- Short terminal bar that takes one pole's 800 A from the generator's cables to a switch, in the front row of three. Its joint hole is the datum, and sizes run downward from it.
- At 0, one M12 bolt clamps its back to a copper block 40 × 40 mm.
- From 22 to 42 mm, an insulating brace grips it in notches for a 40 × 10 mm bar.
- Below the brace, two 240 mm² cable lugs bolt back to back on its front, with two M12 bolts 40 mm apart. A lug needs 20 mm above its upper bolt. Only the front can be reached.
- Behind it, 23 mm to left and right of its centre line, are the other rows' lug bolts. The highest are at 140 mm. A socket 25 mm across must reach them past this bar before its own cables are fitted.
- Fault current 16 kA for 1 s. Air at 55 °C.
- 2,400 a year.

Cables, brace and joint all lie on one line, so a straight piece of standard flat bar is enough. It is sawn to length, drilled and tinned, with no cutting from plate.

- **Section 40 × 10 mm:** it fits the brace and gives 800 / 400 = 2 A/mm², rising to about 3 at the bolt holes. ETP copper keeps the loss low.
- **Joint:** the bar runs 20 mm above its hole and covers the whole block. The contact face is 40 × 40 mm less the hole, 1,457 mm², or 0.55 A/mm².
- **Lug holes at 65 and 105 mm:** the upper one is 23 mm below the brace, so the lug's end clears it by 3 mm.
- **Length 145 mm:** the lower end is at 125 mm. A 25 mm socket on the bolts behind reaches up to 127.5 mm and just passes under it. An end 3 mm longer would be in the socket's way.
- **Nut seats:** recesses 16 mm wide and 3.5 mm deep in the back hold pressed-in M12 nuts, because no spanner gets behind the bar.

The part in build123d (millimetres):

```python
"""Generator bar. y points up and z to the front; the joint hole, the brief's datum, lies at y = -130."""

import math
from build123d import *

BAR_W, BAR_T, BAR_HOLE, BAR_END, BAR_STEP = 40, 10, 13.5, 20, 40  # bar end 40 for M12, DIN 43673; 2 A/mm2
BAR_PAD = BAR_STEP + 2 * BAR_END
TAB_HOLE_Y = 130
GENERATOR_LUG = (0, -215)
BAR_CRANK, BAR_KNEE, BAR_CORNER_R = 45, 10, 8
LUG_NUT_SEAT = 3.5
CLINCH = {4: (5.4, 7.9, 2), 6: (8.7, 11, 4), 8: (10.5, 12.7, 5.5), 12: (16, 24, 10)}  # hole, body, height
DRILL_POINT = 0.3  # of its diameter, at 118 degrees
ON = (Align.CENTER, Align.CENTER, Align.MIN)
UNDER = (Align.CENTER, Align.CENTER, Align.MAX)
CUT = Mode.SUBTRACT


def holes(d, places, plane=Plane.XY, reach=200):
    """Through holes in the open part, square to a plane."""
    with Locations(*[plane.location * Pos(x, y) for x, y in places]):
        Cylinder(d / 2, 2 * reach, mode=CUT)


def lug_holes(lug):
    return [(lug[0], lug[1] + s * BAR_STEP / 2) for s in (1, -1)]


lug = GENERATOR_LUG
joint_y = -TAB_HOLE_Y

(x, y), seat = lug, CLINCH[12][0]
knee, run, mitre = y + BAR_PAD / 2 + BAR_KNEE, abs(x) / math.tan(math.radians(BAR_CRANK)), math.copysign(math.tan(math.radians(BAR_CRANK / 2)), x)
left, right = ([(e, joint_y + BAR_END), *([(e, knee + run + e * mitre), (x + e, knee + e * mitre)] if x else []), (x + e, y - BAR_PAD / 2)] for e in (-BAR_W / 2, BAR_W / 2))
with BuildPart() as bar:
    with BuildSketch() as outline:
        Polygon(*left, *right[::-1], align=None)
        if x:
            fillet(outline.vertices().sort_by(Axis.Y)[:-2], BAR_CORNER_R)
    extrude(amount=BAR_T / 2, both=True)
    holes(BAR_HOLE, [*lug_holes(lug), (0, joint_y)])
    with Locations(*[(*hole, LUG_NUT_SEAT - BAR_T / 2) for hole in lug_holes(lug)]):
        Cylinder(seat / 2, LUG_NUT_SEAT, align=UNDER, mode=CUT)
        Cone(seat / 2, 0, DRILL_POINT * seat, align=ON, mode=CUT)

result = bar.part
```
